- Rear leg of a solar toy puppy, and a post between an airboat's hull and its gearbox.
- Datum: the foot's tip, z up, x forward.
- Puppy's body: underside at z 33, open there in a gap 4.0 mm wide. Above, at x 3, a socket for a 2.5 mm peg has its mouth at z 37 and is over 4 mm deep.
- Gearbox wing: a plate 2.8 mm thick crosses the leg from z 26.8 to 29.6, its near edge at x 2.2, and extends forward. The leg is slid on from behind.
- Airboat: the foot enters a 2.5 mm socket, 4 mm deep; the top enters a hull socket like the puppy's.
- Load: 26 N along the leg when pushed in.
- 200,000 a year.

The wing passes straight through where the leg wants to be. A notch open to the front, 3.3 mm high, lets it by with 0.25 mm to spare, and the leg hooks on from behind.

What remains behind the notch is a neck 4.75 mm wide, and the push arrives 3.4 mm off its middle. That makes 26 × 3.4 = 88 N mm, or about 8 MPa with the direct load, well within ABS. A 1.1 mm wall lines the notch, so the hollow shank stays closed there.

A block 3.6 mm thick fills the 4 mm gap and keeps the leg from swinging. The 2.5 mm peg on top grips the socket. Below, a peg of the same size is the puppy's foot and the airboat's lower joint.

The leg is moulded flat and hollowed from one side.

The model, in build123d:

```python
"""Right rear leg: its notch passes round a wing, its top peg goes into the puppy's body or the hull.
Drawn lying flat, the foot's tip at the origin: x is forward, y is up the leg (the brief's z), and z is the leg's thickness."""

from build123d import *

WALL = 1.1
DRAFT = 1.0
PLAY = 0.25  # clearance round the wing
PEG = 2.5  # diameter of the foot and of the top peg
PEG_LENGTH = 3.5
BELLY = 7.4
BELLY_SOCKET_X = 3.5
WING_WIDTH = 12.0
WING_THICK = 2.8
POD_FLOOR = -3.0
CHASSIS_PEG_X, CHASSIS_SEAT = -8.7, -1.8
LEG_HEIGHT, LEG_THICK = 33.0, 4.4
LEG_EDGE = 2.8
REAR_LEG_TOP_WIDTH, REAR_LEG_PEG_X = 11.6, 3.0
REAR_LEG_BLOCK, REAR_LEG_PEG = 3.9, 4.4
BLOCK_WIDTH, BLOCK_THICK = 7.0, 3.6  # goes between the two walls of the gap in the puppy's body
PUPPY_SHAFT_Z = LEG_HEIGHT - POD_FLOOR + CHASSIS_SEAT - BELLY


def slab(x, y, z, draft=0.0, radius=0.0):
    """A block between the limits x and y, drawn from z[0] to z[1] and narrowing by the draft."""
    with BuildPart() as block:
        with BuildSketch(Plane.XY.offset(z[0])) as plan:
            with Locations(((x[0] + x[1]) / 2, (y[0] + y[1]) / 2)):
                Rectangle(abs(x[1] - x[0]), abs(y[1] - y[0]))
            if radius:
                fillet(plan.vertices(), radius)
        extrude(amount=z[1] - z[0], taper=draft)
    return block.part


def rod(d, start, end):
    way = Vector(end) - Vector(start)
    return Solid.make_cylinder(d / 2, way.length, Plane(start, z_dir=way))


def both(half):
    return -half, half


def around(middle, size):
    return middle - size / 2, middle + size / 2


def leg_body(middle, width, inset=0.0):
    """The tapered shank, lying flat along y, its rounded side up; with an inset, the hollow behind it."""
    with BuildSketch(Plane.XY.offset(-LEG_THICK / 2)) as outline:
        Polygon((-LEG_EDGE, PEG_LENGTH), (LEG_EDGE, PEG_LENGTH), (middle + width / 2, LEG_HEIGHT), (middle - width / 2, LEG_HEIGHT), align=None)
        if inset:
            offset(amount=-inset, kind=Kind.INTERSECTION)
        fillet(outline.vertices().sort_by(Axis.Y)[:2], 2.1 - inset)
    with BuildPart() as shank:
        extrude(outline.sketch, amount=LEG_THICK - inset, dir=(0, 0, 1))
        draft(shank.faces().filter_by(lambda f: abs(f.normal_at().Z) < 0.1), Plane.XY.offset(-LEG_THICK / 2), DRAFT)
        fillet(shank.edges().group_by(Axis.Z)[-1].filter_by(lambda e: e.center().Y < LEG_HEIGHT - inset - 1), 1.6 - inset)
    return shank.part


def leg_peg(x, y):
    """A peg along the leg, from y[0] to its round end at y[1]."""
    with BuildPart() as pin:
        add(rod(PEG, (x, y[0], 0), (x, y[1], 0)))
        fillet(pin.edges().filter_by(GeomType.CIRCLE).sort_by_distance((x, y[1], 0))[0], 0.9)
    return pin.part


WING_NOTCH = (REAR_LEG_PEG_X - CHASSIS_PEG_X - BELLY_SOCKET_X - WING_WIDTH / 2 - PLAY, 12), (PUPPY_SHAFT_Z - PLAY, PUPPY_SHAFT_Z + WING_THICK + PLAY)

(back, front), (low, high), z = *WING_NOTCH, both(LEG_THICK / 2)
with BuildPart() as hollow:
    add(leg_body(REAR_LEG_PEG_X, REAR_LEG_TOP_WIDTH, WALL))
    add(slab((back - WALL, front), (low - WALL, high + WALL), z, -DRAFT), mode=Mode.SUBTRACT)
with BuildPart() as leg:
    add([leg_body(REAR_LEG_PEG_X, REAR_LEG_TOP_WIDTH), leg_peg(0, (PEG_LENGTH + 0.6, 0))])
    add([hollow.part, slab(*WING_NOTCH, z, -DRAFT)], mode=Mode.SUBTRACT)
    add(slab(around(REAR_LEG_PEG_X, BLOCK_WIDTH), (LEG_HEIGHT - 0.2, LEG_HEIGHT + REAR_LEG_BLOCK), both(BLOCK_THICK / 2)))
    add(slab(around(REAR_LEG_PEG_X, BLOCK_WIDTH - 2 * WALL), (LEG_HEIGHT + 0.1, LEG_HEIGHT + REAR_LEG_BLOCK - WALL), (-BLOCK_THICK / 2, 0.3)), mode=Mode.SUBTRACT)
    add(leg_peg(REAR_LEG_PEG_X, (LEG_HEIGHT + REAR_LEG_BLOCK - 0.2, LEG_HEIGHT + REAR_LEG_BLOCK + REAR_LEG_PEG)))

result = leg.part
```
